A circuit board hangs face down over the bare aluminium floor of a micro servo, at 8.4 V. Something has to keep its solder joints and parts from shorting to that floor if they touch it.

The floor pocket is 19.75 mm long and 9.1 mm wide. Two corners at one end have a 2.6 mm radius, and the other end is a half circle of 4.55 mm radius. The board's underside is 1.3 mm above the floor, and its parts need at least 1.1 mm of that.

It must stay in place under vibration and be laid by hand through the open top. Build rate is 5,000 servos a year, one in each.

Only 0.2 mm of height is free, so a sheet is the natural form. I choose self-adhesive PET, 0.1 mm thick. It insulates well beyond 8.4 V and leaves 1.2 mm for the board's parts. The adhesive holds it against vibration, so the floor needs no clips.

The outline follows the pocket with a 0.25 mm gap all round, 19.25 x 8.6 mm. The gap lets a hand-laid piece lie flat without climbing the walls. The strip of floor left bare is narrow and lies at the pocket's edge.

The shape has no holes, so a simple steel-rule die cuts it from strip in one stroke.

The model, in CadQuery:

```python
"""Insulating film."""

import cadquery as cq

LENGTH = 23
WIDTH = 12
MOTOR_X = 5.15
BOTTOM_WALL, CAVITY_R = 0.95, 3.1
LEDGE = 0.5
FILM_T, FILM_PLAY = 0.1, 0.25


def floor_outline(inset=0.0):
    """The room under the ledges of board and motor."""
    inset += LEDGE
    start = -LENGTH / 2 + BOTTOM_WALL + inset
    motor_r = WIDTH / 2 - BOTTOM_WALL - inset
    corner_r = CAVITY_R - inset
    return (
        cq.Workplane("XY")
        .moveTo(start + corner_r, -motor_r)
        .lineTo(MOTOR_X, -motor_r)
        .threePointArc((MOTOR_X + motor_r, 0), (MOTOR_X, motor_r))
        .lineTo(start + corner_r, motor_r)
        .tangentArcPoint((start, motor_r - corner_r), relative=False)
        .lineTo(start, -motor_r + corner_r)
        .tangentArcPoint((start + corner_r, -motor_r), relative=False)
        .close()
    )


film = floor_outline(FILM_PLAY).extrude(FILM_T)

result = film
```
